Please design a small pinion that turns on a fixed, hardened 1.5 mm h6 pin in a model servo. Its lower end is the datum and rests on a plastic boss; a brass bush stops it 6.2 mm higher.

Torque comes in from a steel wheel on the same axis. That wheel's web is 1.6 mm thick, starts at the datum and has a plain 3.6 mm bore. Torque goes out to a wheel with 51 teeth, module 0.3, 20 degrees, shift -0.3, on an axis 9.3 mm away, whose teeth lie between 3.5 and 5.9 mm.

Stall torque is 0.16 N m, with frequent reversals, at about 2,200 rpm in normal running. Play on the pin shows up as slop at the servo's horn, so keep it to a few hundredths. Greased; 20,000 a year.

The centres call for 11 teeth, shifted outward by 0.3 to thicken their roots. Stall puts 0.16 N m / 1.65 mm = 97 N on 2.4 mm of face, about 450 MPa with a form factor of 0.3. That calls for case-hardened 16MnCr5.

I cut the teeth over the whole 5.9 mm, with the first 1.6 mm turned down to 3.64 mm. Those stubs press into the wheel's bore and hold like a knurl, so there is no separate key.

Pressing squeezes the thin stub inward, and the bore has only 0.02 mm of play. I therefore open the bore from 1.52 to 1.6 mm under the stub and 0.2 mm beyond it. The pinion runs on the remaining 4.1 mm, where nothing presses. About 0.6 mm of steel is left between bore and tooth roots.

The model, in CadQuery:

```python
"""Second pinion."""

import math
import cadquery as cq

PRESSURE_ANGLE, BACKLASH = 20, 0.02  # off each gear's teeth: the centres of a mesh may close by 0.055
FIRST_PINION = (0.3, 11, 0.3, BACKLASH)
SECOND_PINION = FIRST_PINION
PINION_BORE = 1.52
STUB_BORE, STUB_BORE_BEYOND = 1.6, 0.2  # the small pinions' thin stubs close further, so there the bore stands clear of the pin
STUB_PRESS = 0.04
EDGE = 0.1
SMALL_STUB_D = 3.6  # the wheel's bore; the pinion's teeth are turned down to this plus STUB_PRESS, and grip in it as a knurl
DRUM_WEB = 1.6
SECOND_PINION_L = 5.9


def tip_d(gear):
    module, teeth, shift, _ = gear
    return module * (teeth + 2 + 2 * shift)


def root_d(gear):
    module, teeth, shift, _ = gear
    return module * (teeth - 2.5 + 2 * shift)


def polar(radius, degrees):
    return radius * math.cos(math.radians(degrees)), radius * math.sin(math.radians(degrees))


def tooth_gaps(gear, length):
    """The gaps between involute teeth, with round roots. A tooth stands on +x."""
    module, teeth, shift, backlash = gear
    angle, pitch_r = math.radians(PRESSURE_ANGLE), module * teeth / 2
    base_r, root_r, out_r = pitch_r * math.cos(angle), root_d(gear) / 2, tip_d(gear) / 2 + 0.02
    thickness = module * (math.pi / 2 + 2 * shift * math.tan(angle)) - backlash

    def flank(radius, side):
        roll = math.acos(min(base_r / radius, 1))
        half_gap = math.pi / teeth - thickness / (2 * pitch_r) - (math.tan(angle) - angle) + (math.tan(roll) - roll)
        return polar(radius, side * math.degrees(half_gap))

    fillet_r = root_r + 0.25 * module
    start_r = max(base_r, fillet_r)
    middle_r = start_r + 0.4 * (out_r - start_r)
    gap = cq.Workplane("XY").moveTo(*flank(fillet_r, -1)).threePointArc((root_r, 0), flank(fillet_r, 1))
    if start_r > fillet_r:
        gap = gap.lineTo(*flank(start_r, 1))
    gap = (
        gap.threePointArc(flank(middle_r, 1), flank(out_r, 1))
        .lineTo(out_r + module, 0)
        .lineTo(*flank(out_r, -1))
        .threePointArc(flank(middle_r, -1), flank(start_r, -1))
    )
    gap = gap.close() if start_r > fillet_r else gap.wire()
    tooth_gap = gap.extrude(length).val()
    return cq.Workplane("XY").polarArray(0, 180 / teeth, 360, teeth).eachpoint(lambda place: tooth_gap.moved(place))


def half_section(points):
    """Half the section of a round piece, from (radius, height) points."""
    return cq.Workplane("XZ").polyline(points).close()


def drill_point(diameter):
    return diameter / 2 / math.tan(math.radians(59))


def pinion_profile(gear, length, stub_d, stub_l):
    """From the bore at the stub's end, along the outside to the bore at the far end."""
    stub_r, tip_r = (stub_d + STUB_PRESS) / 2, tip_d(gear) / 2
    return [(PINION_BORE / 2, 0), (stub_r - EDGE, 0), (stub_r, EDGE), (stub_r, stub_l), (tip_r, stub_l), (tip_r, length), (PINION_BORE / 2, length)]


def stub_pinion(gear, length, stub_d, stub_l, relief_l):
    pinion = half_section(pinion_profile(gear, length, stub_d, stub_l)).revolve(360, (0, 0, 0), (0, 1, 0))
    pinion = pinion.cut(tooth_gaps(gear, length))
    if relief_l:
        relief = [(0, 0), (STUB_BORE / 2, 0), (STUB_BORE / 2, relief_l), (0, relief_l + drill_point(STUB_BORE))]
        pinion = pinion.cut(half_section(relief).revolve(360, (0, 0, 0), (0, 1, 0)))
    return pinion


SECOND_PINION_SIZES = (SECOND_PINION, SECOND_PINION_L, SMALL_STUB_D, DRUM_WEB, DRUM_WEB + STUB_BORE_BEYOND)

result = stub_pinion(*SECOND_PINION_SIZES)
```
